Please design the member that joins the two front legs of a shower chair beneath the seat. 20,000 a year.

Datum is the chair's middle plane. The legs are 22 mm steel tubes with axes 242.5 mm to each side; seen from the side they lean 12.5° from upright, tops rearward. A 19 mm hoop that carries the seat lies across the top of this member and is welded to it 170 mm each side of the middle. The seat also has a rib that bears on its crown, over the middle 200 mm, shaped for a 19 mm round.

Worst load: a user perched on the front edge, which puts 688 N down at each hoop crossing. The place is wet and out of sight, and the frame is dipped and coated after welding.

The seat's rib asks for a 19 mm round, so the wall is what remains to choose. With 688 N at 72.5 mm from each leg's axis and no help from the welds, a 1.6 mm wall gives 688 x 72.5 / 351 mm³ = 142 MPa. A 1.2 mm wall would give 178 MPa, too near the 220 MPa that I take for DX51D.

It is galvanised tube, sawn and then notched at both ends to a 22 mm saddle tilted 12.5°, so that it meets the leaning legs squarely for welding. Between the notches it is a plain straight tube, which leaves the crown free for the hoop and the rib. Two 5 mm holes underneath, 22 mm from the leg axes, vent it in welding and drain it after the baths and in use.

The model, in OpenSCAD:

```openscad
// Front cross tube.

$fn = 96;

TUBE_D = 22;
SIDE_X = 242.5; // middle of the chair to each side frame
SPLAY = 12.5;
RAIL_D = 19; // side rails, cross tubes and seat hoop
RAIL_WALL = 1.6; // side rails and cross tubes
COPE_SHORT = 7; // a notched tube ends so far short of the axis of the tube that it meets
VENT_D = 5; // at each end: vents a closed tube in welding, and drains it after the baths and in use
VENT_END = 22;
eps = 0.1;

// Tube along x, notched to sit on the two tubes whose axes cross it at -half and half, with two vents underneath.
module notched_tube(half, diameter, leans) {
    length = 2 * (half - COPE_SHORT);

    difference() {
        rotate([0, 90, 0])
            difference() {
                cylinder(h = length, d = RAIL_D, center = true);
                cylinder(h = length + 2 * eps, d = RAIL_D - 2 * RAIL_WALL, center = true);
            }

        for (i = [0, 1])
            translate([(2 * i - 1) * half, 0, 0])
                rotate([leans[i], 0, 0])
                    cylinder(h = 2 * diameter, d = diameter, center = true);

        for (x = [-1, 1] * (half - VENT_END))
            translate([x, 0, -RAIL_D])
                cylinder(h = RAIL_D, d = VENT_D);
    }
}

notched_tube(SIDE_X, TUBE_D, [-SPLAY, -SPLAY]);
```
